- Seals a connector's flange to a flat battery case wall, to IP67.
- Measured from the flange's wall face and the centre of its round boss.
- The flange has a recess 33.7 square with 3.1 corner radii, 1.4 deep.
- The boss is 20.5 in diameter and passes a 21 cut-out in the wall.
- Four M5 screws pass through on a 24 square, in 5.3 holes, into blind threaded holes in the wall; they pull the flange down until it touches the wall.
- It should stay on the flange while the fitter offers it up.
- −40 to 125 °C, renewed at service.
- 100,000 a year, plus spares.

The flange bottoms on the wall, so the recess sets the squeeze and the screws cannot overdo it. A sheet 2 mm thick in the 1.4 mm recess is pressed by 0.6 mm, or 30%. A solid rubber sheet would have nowhere to go in a nearly filled recess; closed-cell silicone sponge takes it up in its own volume and stands the temperature range.

The part is flat and even, so a steel-rule die cuts it from sheet. It is 33.5 square, 0.1 mm a side inside the recess. The 20 mm hole stretches over the 20.5 boss and holds the gasket there during fitting. The screw holes are 5.3, which leaves 4.3 mm of sponge between each and the centre hole, and 2.1 mm to the outer edge.

CAD program (CadQuery, mm):

```python
"""Gasket, drawn free; x runs from its wall side, 0.6 mm proud of the flange's wall face until the screws press it in."""

import cadquery as cq

HOLE_PITCH, HOLE_D = 24, 5.3  # ISO 273 fine, for M5 screws in blind holes of the wall
GASKET = 33.5
GASKET_T = 2
GASKET_R = 3
GASKET_HOLE = 20

result = (
    cq.Workplane("YZ")
    .rect(GASKET, GASKET)
    .extrude(GASKET_T)
    .edges("|X")
    .fillet(GASKET_R)
    .cut(cq.Workplane("YZ").circle(GASKET_HOLE / 2).extrude(GASKET_T))
    .cut(
        cq.Workplane("YZ")
        .rarray(HOLE_PITCH, HOLE_PITCH, 2, 2)
        .circle(HOLE_D / 2)
        .extrude(GASKET_T)
    )
)
```
